A vacuum pump's motor needs a rotor body that carries eight magnets, each 40 × 18 × 3 mm and 16 g, as alternating poles, and passes 3.5 N·m to the shaft at 1,800 rpm. With the shaft's axis and the body's rear face as datum, it turns inside a twelve-slot stator of 70 mm bore that reaches from 0 to 40 mm, on a 21.98 mm shaft whose 6 mm wide key stands 13.5 mm from the axis and ends 35 mm forward. A spacer, 22.2 mm inside and 32 mm outside, bears on its front and balance plates on its rear, and 1,200 N of thrust passes through it between them; 4,000 are needed a year, for indoor air at 5–40 °C.

Passing stator teeth make the field in the rotor pulse, and solid steel would heat from eddy currents. The core is therefore 80 interlocked stampings of 0.5 mm electrical steel.

Its 68.8 mm diameter leaves a 0.6 mm air gap. The magnets lie in closed pockets of 3.1 × 18.2 mm that start 29 mm from the axis, which leaves room for glue. Steel 2.3 mm thick covers the middle of each magnet. At the pocket's corners the bridge is 34.4 − √(32.1² + 9.1²) = 1.0 mm: two sheet thicknesses for the punch, yet thin enough to saturate and leak little flux. Each magnet pulls outward with only 0.016 × 0.0305 × 188.5² = 17 N.

The 22.04 mm bore slides onto the shaft. Torque loads the key with 3.5 / 0.011 = 318 N. The thrust presses on the spacer's 417 mm² with about 3 N/mm², so the stack can carry it directly.

CAD program (OpenSCAD, mm):

```openscad
// Rotor core.

$fn = 96;

STACK_L = 40;
ROTOR_R = 34.4;
ROTOR_BORE = 22;
POLES = 8;
MAGNET = [3, 18];
REAR_KEY = [-250, 50, 6, 6, 3.5];

eps = 0.01;

// A bore with its keyway, which lies toward +Y.
module keyed_bore(d, key, play) {
    width = key[2] + 2 * play;
    circle(d / 2 + play);
    translate([-width / 2, 0])
        square([width, d / 2 + key[3] - key[4] + 0.3]);
}

MAGNET_AT = 29;

difference() {
    cylinder(r = ROTOR_R, h = STACK_L);
    translate([0, 0, -eps])
        linear_extrude(STACK_L + 2 * eps) {
            keyed_bore(ROTOR_BORE, REAR_KEY, 0.02);
            for (i = [0 : POLES - 1])
                rotate(i * 360 / POLES)
                    translate([MAGNET_AT, -(MAGNET[1] + 0.2) / 2])
                        square([MAGNET[0] + 0.1, MAGNET[1] + 0.2]);
        }
}
```
